- First thing to touch when a floor robot meets a wall or a chair leg. It must not mark paint or furniture, and it softens the knock.
- Sits on the outside of a glossy moulded bumper, an upright cylinder of 169.9 to 170 mm radius.
- Free band on the bumper: 22 to 30 mm above the floor. A sensor window begins about 76° round to the right of straight ahead.
- Apart from the soft side brushes, nothing else stands out past 170 mm radius. The robot must still turn between chair legs 380 mm apart.
- Most touches are light, but they come thousands of times a year, at up to 0.3 m/s.
- Indoor light, floor cleaner, dust.
- 50,000 a year.

Thousands of light rubs want a soft rubber that doesn't age in daylight or cleaner, so EPDM. I press it in a mould to the bumper's own curve. A straight strip bent round would always pull at its glued ends.

It is 1.2 mm thick and 7 mm high, from 23 to 30 mm above the floor. That puts its face at 171.2 mm radius, 1.2 mm ahead of the bumper, so rubber touches before gloss does. The turning circle grows to only 342 mm, far inside 380.

The strip covers 72° to each side of straight ahead, about 427 mm of length, and ends short of the sensor window. Beyond that the robot slides along things more than it runs into them.

The back is smooth and follows the bumper's slight taper, for glue over the full height. The upper edge slopes over its last 0.6 mm.

The part in CadQuery (millimetres):

```python
"""Rub strip. z points down, with the floor at z = 99; y points straight ahead from the bumper's axis."""

import cadquery as cq

RADIUS = 170
SHOULDER_R = 169.3
BUMPER_Z = (30.4, 78)
RUB_ANGLE, RUB_Z = 18, (69, 76)

RUB_T = 1.2


def bumper_radius(z):
    return SHOULDER_R + (RADIUS - SHOULDER_R) * (z - BUMPER_Z[0]) / (BUMPER_Z[1] - BUMPER_Z[0])


z0, z1 = RUB_Z
strip = (
    cq.Workplane("XZ")
    .polyline([(bumper_radius(z0), z0), (bumper_radius(z0) + RUB_T, z0 + 0.6), (bumper_radius(z1) + RUB_T, z1),
               (bumper_radius(z1), z1)])
    .close()
    .revolve(180 - 2 * RUB_ANGLE, (0, 0, 0), (0, 1, 0))
    .rotate((0, 0, 0), (0, 0, 1), RUB_ANGLE)
)

result = strip
```
